- Carries one motor of a quadcopter. Datum: u outwards from the aircraft's centre, v across, anticlockwise from above.
- Motor on the upper face at u 243: four M3 on a 19 mm circle, at 45° to u, screwed from below. Its shaft's 6.8 mm foot must be reachable from below.
- Root clamped between two flat plates out to u 56. M3 clamp screws at (49.3, −6.2) and (48.7, 8.3).
- An M3 screw at (21.5, 1.3) stays put while the arm slides outwards.
- Neighbouring roots meet this one on lines through the centre, at −41.5° and +48.5° to u.
- A flat brace lies on top, held by M3 screws from above at u 163.5 and 174, v −12.7.
- Thrust 39 N upwards. Motor and propeller weigh 135 g.
- At least 3.5 N/mm at the motor; at most 55 g.
- Outdoors, with crashes. 2,000 a year of this hand.

Stiffness at low mass decides this part. I mill it from 6 mm 7075-T6 and pocket the underside, leaving a 1 mm skin on top and two flanges that taper from 3.2 to 1.4 mm as the bending moment falls. At u 78 this leaves 48 of 98 mm² but 56 % of the bending stiffness. The stress there is 39 × 165 × 3.5 / 166 = 136 MPa, well below yield. The beam alone gives nearly 5 N/mm.

An open channel twists easily, so 1.2 mm ribs zigzag across it at 45°. Pocket corners of 2.2 mm radius admit a 4 mm cutter.

The metal stays full depth under the motor screws' heads. A 9 mm hole gives access to the shaft. The root has a 4.5 mm slot, open inwards, for the screw that stays. A lug on one side gives the brace screws 5.5 mm of thread. The outer edges have 0.4 mm chamfers, so that they don't cut hands.

The model, in CadQuery:

```python
"""Arm."""

import math
import cadquery as cq

SIDES = (-1, 1)
M3 = 3
M3_CLEAR = 3.2
LEAD_IN = 0.3  # at the mouths of holes
ARM_T = 6
STACK_PITCH = 30.5  # standard FPV board pattern
STANDOFF_AT = (31, 38.5)
ROOT_NUT_AT = (41, 28)
ARM_ANGLE, ARM_REACH = 41.5, 243
ARM_TAPER = ((78, 8.2), (213, 6.8))  # u and half width at both ends of the beam
ARM_ROOT = ((54, 13.5, 12), (44, 13.5, 12), (44, -11, 12), (54, -11, 12))  # u, v, corner radius
ARM_BUTT = ((0.1, 16, 2), (0.1, 8, 2), (8, 0.1, 2), (19, 0.1, 2))  # x, y, radius: the roots meet on the centre lines
BUTT_SLOT = 4.5  # lets an arm slide out past the boards' screw
ARM_PAD = ((-19, 10, 15), (-9, 18, 4), (0, 14, 8), (10, 16, 3))  # u from the motor, half width, radius
ARM_TIP, ARM_EDGE = 26, 0.4
TIP_WINDOW = ((13, -6.5, 1.6), (22, 0, 1.6), (13, 6.5, 1.6))  # u from the motor, v, radius
ARM_LUG = ((151, 8), (157, 4), (180, 4), (186, 8))  # u and radius of the brace lug's corners
LUG_V, BRACE_V, BRACE_U = -17.5, -12.7, (163.5, 174)
MOTOR_CIRCLE = 19  # standard 19 x 19 motor foot: four M3 on this circle
SHAFT_CLEAR = 9
ARM_SKIN, ARM_RIB, POCKET_R = 1, 1.2, 2.2  # the underside is pocketed between two flanges
ARM_FLANGE = (3.2, 1.4)  # at both ends of the beam
BEAM_POCKETS = 6  # between ribs that zigzag at 45 degrees and take the twist
ROOT_POCKETS = (((11.5, 5), (25, 5), (25, 10.5), (11.5, 10)), ((9.5, -2.5), (25, -2.5), (25, -10), (15.5, -10.5)),
                ((26.5, -9.5), (44.5, -7.5), (44.5, 10), (26.5, 10.5)))  # u, v
SHOULDER_POCKET = ((53.5, 9.5), (53.5, -7.5))  # its inner corners; the outer ones lie on the first rib
NECK_POCKET = ((-10.5, -9), (-10.5, 14))  # its outer corners, with u from the motor, as in the next two
PAD_POCKET = ((-3.5, 6), (3.5, 6), (3.5, 12.5), (-3.5, 12.5))  # one on each side of the shaft's hole
TIP_POCKET = ((10.2, -13), (23, 0), (10.2, 13))


def polar(radius, angle):
    return radius * math.cos(math.radians(angle)), radius * math.sin(math.radians(angle))


def turned(x, y, angle):
    c, s = polar(1, angle)
    return x * c - y * s, x * s + y * c


def rounded(corners):
    """A closed wire from corners (x, y, radius)."""
    points = [cq.Vector(x, y, 0) for x, y, _ in corners]
    arcs = []
    for i, (point, corner) in enumerate(zip(points, corners)):
        radius = corner[2]
        back = (points[i - 1] - point).normalized()
        ahead = (points[(i + 1) % len(points)] - point).normalized()
        half = back.getAngle(ahead) / 2
        reach = radius / math.tan(half)
        middle = point + (back + ahead).normalized() * (radius / math.sin(half) - radius)
        arcs.append([(p.x, p.y) for p in (point + back * reach, middle, point + ahead * reach)])
    shape = cq.Workplane("XY").moveTo(*arcs[-1][2])
    for start, middle, end in arcs:
        shape = shape.lineTo(*start).threePointArc(middle, end)
    return shape.close()


def arm_half_width(u):
    (u0, w0), (u1, w1) = ARM_TAPER
    return w0 + (w1 - w0) * (u - u0) / (u1 - u0)


MOTOR_HOLES = [polar(MOTOR_CIRCLE / 2, 45 + 90 * k) for k in range(4)]


def arm_pockets():
    (u0, _), (u1, _) = ARM_TAPER

    def rib_side(k, way):
        """The two ends of one side of rib k, from -v to +v."""
        u = u0 + (u1 - u0) * k / BEAM_POCKETS
        half = arm_half_width(u) - ARM_FLANGE[0] - (ARM_FLANGE[1] - ARM_FLANGE[0]) * k / BEAM_POCKETS
        return [(u + way * ARM_RIB / math.sqrt(2) + (-1) ** k * v, v) for v in (-half, half)]

    def from_motor(corners, s=1):
        return [(ARM_REACH + u, s * v) for u, v in corners]

    beam = [(*rib_side(k, 1)[::-1], *rib_side(k + 1, -1)) for k in range(BEAM_POCKETS)]
    pockets = (*ROOT_POCKETS, (*SHOULDER_POCKET, *rib_side(0, -1)), *beam, (*rib_side(BEAM_POCKETS, 1)[::-1], *from_motor(NECK_POCKET)),
               *[from_motor(PAD_POCKET, s) for s in SIDES], from_motor(TIP_POCKET))
    return [rounded([(u, v, POCKET_R) for u, v in corners]) for corners in pockets]


def make_arm():
    (u0, w0), (u1, w1) = ARM_TAPER
    pad = [(ARM_REACH + u, v, r) for u, v, r in ARM_PAD]
    lug = [(u, v, r) for (u, r), v in zip(ARM_LUG, (-arm_half_width(ARM_LUG[0][0]), LUG_V, LUG_V, -arm_half_width(ARM_LUG[3][0])))]
    outline = rounded([(u1, w1, 30), (u0, w0, 40), *ARM_ROOT[:2], *[(*turned(x, y, -ARM_ANGLE), r) for x, y, r in ARM_BUTT], *ARM_ROOT[2:],
                       (u0, -w0, 40), *lug, (u1, -w1, 30), *[(u, -v, r) for u, v, r in pad], (ARM_REACH + ARM_TIP, 0, 4), *reversed(pad)])
    window = rounded([(ARM_REACH + u, v, r) for u, v, r in TIP_WINDOW])
    slot_u, slot_v = turned(STACK_PITCH / 2, STACK_PITCH / 2, -ARM_ANGLE)

    # plate with the butt's slot, its mouth rounded
    arm = outline.extrude(ARM_T)
    slot = cq.Workplane("XY").center(slot_u / 2, slot_v).slot2D(slot_u + BUTT_SLOT, BUTT_SLOT).extrude(ARM_T)
    mouth = cq.selectors.BoxSelector((5, slot_v - 2.5, -1), (7, slot_v + 2.5, ARM_T + 1))
    arm = arm.cut(slot).edges("|Z").edges(mouth).fillet(1)
    arm = arm.faces("|Z").edges().chamfer(ARM_EDGE)

    # screw and nut holes
    screws = [turned(*p, -ARM_ANGLE) for p in (STANDOFF_AT, ROOT_NUT_AT)] + [(ARM_REACH + x, y) for x, y in MOTOR_HOLES]
    arm = arm.cut(cq.Workplane("XY").pushPoints(screws).circle(M3_CLEAR / 2).extrude(ARM_T))
    arm = arm.faces("|Z").edges("%CIRCLE").filter(lambda e: e.IsClosed()).chamfer(LEAD_IN)

    arm = arm.cut(window.extrude(ARM_T))
    arm = arm.cut(cq.Workplane("XY").center(ARM_REACH, 0).circle(SHAFT_CLEAR / 2).extrude(ARM_T))
    # tapped for the brace
    arm = arm.cut(cq.Workplane("XY").pushPoints([(u, BRACE_V) for u in BRACE_U]).circle(M3 / 2).extrude(ARM_T))
    for pocket in arm_pockets():
        arm = arm.cut(pocket.extrude(ARM_T - ARM_SKIN))
    return arm


result = make_arm()
```
